A cleaning roller is driven at one end through a toothed belt. This part takes the belt's pull, turns in two bushes and hands the torque to the roller. Heights are along the axis from the gearbox's inner wall, positive away from the roller.

- Bushes: oiled bronze, 10 mm bore from -4 to 0, and 4 mm bore from 12.2 to 16.2. The larger can shift toward +z unless this part stops it.
- Belt: GT2, 2 mm pitch, 6 mm wide, from 4.8 to 10.8, driven by a 12-tooth pulley at twice the roller's speed.
- Roller: ends in a square peg, 5.55 mm wide at -2.8, from where it tapers by 10° a side to its tip at -0.1. The user swings it in at a slight tilt.
- Room: radius 8.7 mm; cover at 12.2.
- 1,200 rpm; 0.04 N m, peak 0.15 N m. Fine dust.
- One per machine, 60,000 machines a year.

Half speed means 24 teeth. Acetal runs well in bronze and moulds the teeth, both journals and the socket in one piece.

At peak the belt pulls 0.15 / 0.00764 = 20 N. The small bush takes about 12 N of it, which bends the 3.9 mm stub at its root by 12 x 2.2 = 26 N mm, or 4.5 MPa. The hub runs at 9.9 mm in the larger bush, and a shoulder 0.1 mm beyond that bush keeps it in.

The square socket is 5.8 mm wide at its mouth and, with its draft, 5.76 mm where the peg's taper starts. This gives the peg about 0.2 mm of play, which together with the taper lets it enter tilted. The socket is 5 mm deep, which leaves 0.5 mm beyond the peg's tip. Behind its chamfered edge the hub still has 1 mm of wall at the socket's corners.

A flange on the roller's side guides the belt; the cover limits it on the other. A ring-shaped recess under the teeth keeps the walls even, so they stay round.

CAD program (build123d, mm):

```python
"""Roller pulley. Its hub and its stub each run in a bronze bush; the hub has the square socket for the roller."""

from math import pi
from build123d import *

DRAFT = 0.6
CASE_DEPTH = 12.2
DRIVE_SQUARE = 5.55
PULLEYS = (12, 24)
BELT_PITCH = 2
PULLEY_R = [n * BELT_PITCH / (2 * pi) - 0.25 for n in PULLEYS]
BELT_Z = 4.8
DRIVE_BUSH = (10, 13, 4)
COVER_BUSH = (4, 7, 4)


def rect(x0, x1, y0, y1, r=0):
    with BuildSketch() as s:
        with Locations(((x0 + x1) / 2, (y0 + y1) / 2)):
            Rectangle(abs(x1 - x0), abs(y1 - y0))
        if r:
            fillet(s.vertices(), r)
    return s.sketch


def centred(w, h, r=0, at=(0, 0)):
    return rect(at[0] - w / 2, at[0] + w / 2, at[1] - h / 2, at[1] + h / 2, r)


def poly(points):
    """A polygon; a third number rounds that corner."""
    with BuildSketch() as s:
        Polygon(*[p[:2] for p in points], align=None)
        for p in points:
            if len(p) > 2:
                fillet(s.vertices().sort_by_distance((*p[:2], 0))[0], p[2])
    return s.sketch


def drafted(outline, z0, z1, draft=DRAFT):
    """The outline at z0, drawn in by the draft on its way up or down to z1."""
    solids = []
    for face in outline.faces():
        solid = Solid.extrude(Pos(0, 0, z0) * face, (0, 0, z1 - z0))
        if draft:
            walls = [f for f in solid.faces() if abs(f.normal_at().Z) < 0.5]
            solid = solid.draft(walls, Plane.XY.offset(z0), draft if z1 > z0 else -draft)
        solids.append(solid)
    return solids


def turned(points):
    """A profile in (r, z), revolved about z."""
    return Solid.revolve((Plane.XZ * poly(points)).face(), 360, Axis.Z)


def cut(solids):
    add(solids, mode=Mode.SUBTRACT)


def pad(outline, z0, z1, draft=DRAFT):
    add(drafted(outline, z0, z1, draft))


def pocket(outline, z0, z1, draft=DRAFT):
    cut(drafted(outline, z0, z1, draft))


def pulley(k):
    """Section of a GT2 pulley."""
    with BuildSketch() as s:
        Circle(PULLEY_R[k])
        with PolarLocations(PULLEY_R[k] - 0.2, PULLEYS[k], 180 / PULLEYS[k]):
            Circle(0.58, mode=Mode.SUBTRACT)
    return s.sketch


r, end, top = DRIVE_BUSH[0] / 2 - 0.05, -DRIVE_BUSH[2] - 0.6, CASE_DEPTH - 0.2
stub, tip = COVER_BUSH[0] / 2 - 0.05, CASE_DEPTH + COVER_BUSH[2]
with BuildPart() as p:
    add(turned([(0, end), (r - 0.3, end), (r, end + 0.4), (r, 0.1), (6, 0.1), (6.1, BELT_Z - 1.4), (PULLEY_R[1] + 1, BELT_Z - 1.4), (PULLEY_R[1] + 1, BELT_Z - 0.3), (0, BELT_Z - 0.3)]))
    pad(pulley(1), BELT_Z - 0.3, top)
    cut(turned([(2.5, top), (5.1, top), (4.6, 2.4), (2.8, 2.4)]))
    add(turned([(0, top), (stub, top), (stub, tip - 0.3), (stub - 0.25, tip), (0, tip)]))
    pocket(centred(DRIVE_SQUARE + 0.25, DRIVE_SQUARE + 0.25, 0.4), end, 0.4)

result = p.part
```
